This cover keeps rain off the fuel tank and electronics on a drone's deck.

Datum: the middle of the deck's top; x across, y toward the nose, z up, in mm.

- The deck is 694 × 1190.
- Six posts with M6 threads, screwed into a titanium frame under the deck, carry the cover: tops at z = 50 at (±262, ±454), and at z = 15 at (±332, 0).
- Tank: x ±250, y -285 to 335, top at z = 118.5, its upright and upper edges rounded to 45. Two straps over it, at x = ±175, reach z = 126, and its pump reaches z = 158 at (-17, 222). Around its filler at the origin stands a ring of 240 to 296 diameter, top at z = 152.5. The cover seals on it through a 4.5 foam strip, and the filler stays reachable. What falls inside the ring drains through a tube in the tank.
- A service socket, 48 × 34, rises to z = 150 at (0, -510). Its plug stands up to z = 214 and is pulled from outside. Both are sealed to IP67 and stand on a gasketed box, so rain may pass around the plug.
- Satellite receivers work underneath.
- Sun, rain, petrol splashes, -20 to 65 °C. 40 a year, no injection mould.

Receivers underneath rule out metal, and forty a year suit a sheet vacuum-formed over one raised tool. ASA stands sun and weather, but petrol attacks it, so splashes must be wiped off. The wall is drawn 2.5 mm thick. The skin has about 1.23 m² and covers 0.90 m², so forming stretches the sheet by over a third, and it must start at 3.5 mm; in the dips for the six posts, whose walls and floors have some 2.6 times the area of their mouths, it thins to about 1 mm. The shell is 720 × 1260, so it overhangs the deck all round, and its highest point, near the tail, is 191 above the rim.

The top is crowned in both directions, which sheds water and stiffens the sheet. That crown is too low for the socket at the tail, so a turret rises there, with a 52 × 38 opening for the plug.

Over the filler the skin drops into a flat-floored well with a 240 mm opening. Its underside lies 3 mm above the tank's ring and squeezes the 4.5 mm foam by a third.

The skin also dips to meet each post: four round dimples and two side notches, each with a 7.5 × 11 slot that points at the cover's middle. The slots are for the heat: ASA grows by about 95 millionths per kelvin and the titanium frame by 9, so from 20 to 65 °C the skin outgrows the corner posts by 524 × 45 × 0.000086 = 2.0 mm. A round 7.5 mm hole would give an M6 screw only 0.75 mm of play; the slot gives it (11 - 6) / 2 = 2.5 mm either way.

The round dimples have no outlet. About 10 mm of rain or petrol can stand in each and would seep through the slot to the deck, so all six screws need NBR-faced sealing washers, 18 mm across. At 65 °C the far end of a corner slot lies 5.5 + 2.0 = 7.5 mm from its screw, still 1.5 mm inside the washer's edge. A nylon patch holds each screw, which is tightened only until the rubber seals, so that the skin can slide. Splashes must be wiped out of the dimples too. 

The sides have 8° of draft and the turret 12°, so the sheet lifts off the tool. Slots and openings are routed afterwards.

CAD program (CadQuery, mm):

```python
"""Canopy. z = 0 is its rim, 6 mm below the deck's top; x and y are as in the brief."""

import math
import cadquery as cq

ARMS = 6
ARM_Z = 1156
BEARINGS = [360 / ARMS * k for k in range(ARMS)]
HUB_H = 100
DECK_Z = ARM_Z + HUB_H / 2
CANOPY_Z, CANOPY_W, CANOPY_L, CANOPY_H, CANOPY_T = 1203, 720, 1260, 186, 2.5
CROWN_ACROSS, CROWN_ALONG, CANOPY_CORNER, CANOPY_DRAFT, CANOPY_EDGE = 630, 2150, 90, 8, 10
TURRET_W, TURRET_H, TURRET_YS, TURRET_R, TURRET_DRAFT, TURRET_SLOPE = 232, 185, (-630, -170), 14, 12, 5
WELL_D, WELL_Z, OPENING_D = 290, 164, 240
DIMPLE_R, DIMPLE_D, NOTCH_X, NOTCH_W, NOTCH_BACK, RIM_R = 524, 38, 332, 32, 316, 8
RIM_CUT = (26, 12)  # under each side notch
POST_TALL = 50
POST_SHORT = 15
POST_SLOT = (11, 7.5)  # length, toward the middle, and width; a sealing washer of 18 covers it
PLUG_Y = -510
PLUG = (48, 34)
DECK_T = 3
DECK_TOP = DECK_Z + DECK_T
SIDES = (1, -1)


def polar(r, bearing, z=0):
    return cq.Vector(r * math.cos(math.radians(bearing)), r * math.sin(math.radians(bearing)), z)


def drafted(w, l, r, zs, draft, inset, at=(0, 0)):
    """A rounded block, w by l at z = 0, that narrows upward."""
    slope, wall = math.tan(math.radians(draft)), inset / math.cos(math.radians(draft))
    sections = [
        cq.Sketch()
        .rect(w - 2 * (wall + z * slope), l - 2 * (wall + z * slope))
        .vertices()
        .fillet(r - inset)
        .moved(cq.Location(cq.Vector(*at, z)))
        for z in zs
    ]
    return cq.Workplane("XY").placeSketch(*sections).loft(ruled=True)


def seam(body, before, tool):
    """The edges of body where before and tool meet, which run along no edge of either."""
    old = cq.Compound.makeCompound(before.val().Edges() + tool.Edges())
    return body.edges().filter(
        lambda e: all(
            old.distance(cq.Vertex.makeVertex(*p.toTuple())) > 0.01 for p in e.positions([0.3, 0.5, 0.7])
        )
    )


CANOPY_POSTS = [(polar(DIMPLE_R, b), POST_TALL) if b % 180 else (polar(NOTCH_X, b), POST_SHORT) for b in BEARINGS]


def canopy_seat(post_h):
    return DECK_TOP - CANOPY_Z + post_h + CANOPY_T


def canopy_form(inset):
    """The crowned shell with its four dimples and the turret at the tail, inset from the outer skin."""
    low = -2 * inset
    above_turret = (
        cq.Workplane("XY", origin=(0, PLUG_Y, TURRET_H))
        .transformed(rotate=(-TURRET_SLOPE, 0, 0))
        .workplane(offset=-inset)
        .rect(2 * CANOPY_L, 2 * CANOPY_L)
        .extrude(CANOPY_H)
    )
    turret = (
        drafted(TURRET_W, TURRET_YS[1] - TURRET_YS[0], TURRET_R, (60, CANOPY_H + 10), TURRET_DRAFT, inset, (0, sum(TURRET_YS) / 2))
        .cut(above_turret)
        .faces(">Z")
        .edges()
        .fillet(CANOPY_EDGE - inset)
    )

    sections = []
    for y in (-CANOPY_L * 0.55, 0, CANOPY_L * 0.55):
        crest, half = CANOPY_H - inset - y * y / (2 * (CROWN_ALONG - inset)), CANOPY_W * 0.55
        eave = crest - half * half / (2 * (CROWN_ACROSS - inset))
        sections.append(
            cq.Workplane("XZ")
            .workplane(offset=y)
            .moveTo(-half, eave)
            .bezier([(-half, eave), (0, 2 * crest - eave), (half, eave)])
            .lineTo(half, -CANOPY_H)
            .lineTo(-half, -CANOPY_H)
            .close()
            .val()
        )
    form = (
        cq.Workplane(obj=cq.Solid.makeLoft(sections))
        .intersect(drafted(CANOPY_W, CANOPY_L, CANOPY_CORNER, (low, CANOPY_H + 10), CANOPY_DRAFT, inset))
        .faces(">Z")
        .edges()
        .fillet(CANOPY_EDGE - inset)
    )
    form = seam(form.union(turret), form, turret.val()).fillet(RIM_R / 2 + inset)

    well_r = WELL_D / 2 + inset * 0.4
    well = cq.Solid.makeCone(well_r, well_r + 40, 40, cq.Vector(0, 0, WELL_Z - inset))
    form = seam(form.cut(well), form, well).fillet(CANOPY_EDGE - inset)

    for at, post_h in CANOPY_POSTS:
        seat = cq.Vector(at.x, at.y, canopy_seat(post_h) - inset)
        if post_h == POST_TALL:
            pocket = cq.Solid.makeCone(DIMPLE_D / 2 + inset, DIMPLE_D / 2 + inset + 8, 70, seat)
        else:
            outward = math.copysign(NOTCH_BACK + NOTCH_W - NOTCH_X, at.x)
            pocket = (
                drafted(2 * (NOTCH_W + inset), NOTCH_W + 2 * inset, 12 + inset, (0, 110), -3, 0, (outward, 0))
                .translate(seat)
                .val()
            )
        form = seam(form.cut(pocket), form, pocket).fillet(RIM_R - inset)
    return form


def plug_opening():
    return cq.Sketch().rect(PLUG[0] + 4, PLUG[1] + 4).vertices().fillet(8)


part = canopy_form(0).cut(canopy_form(CANOPY_T))
part = part.cut(cq.Workplane("XY", origin=(0, 0, CANOPY_H)).circle(OPENING_D / 2).extrude(-40))
part = part.cut(cq.Workplane("XY", origin=(0, PLUG_Y, TURRET_H)).placeSketch(plug_opening()).extrude(10, both=True))
for at, post_h in CANOPY_POSTS:  # the skin slides on its posts as it warms and cools
    seat = cq.Plane(origin=(at.x, at.y, canopy_seat(post_h)), xDir=at.toTuple(), normal=(0, 0, 1))
    part = part.cut(cq.Workplane(seat).slot2D(*POST_SLOT).extrude(-2 * CANOPY_T))
part = part.cut(
    cq.Workplane("XY")
    .pushPoints([(s * CANOPY_W / 2, 0) for s in SIDES])
    .box(4 * CANOPY_T, RIM_CUT[0], 2 * RIM_CUT[1])
)

result = part
```
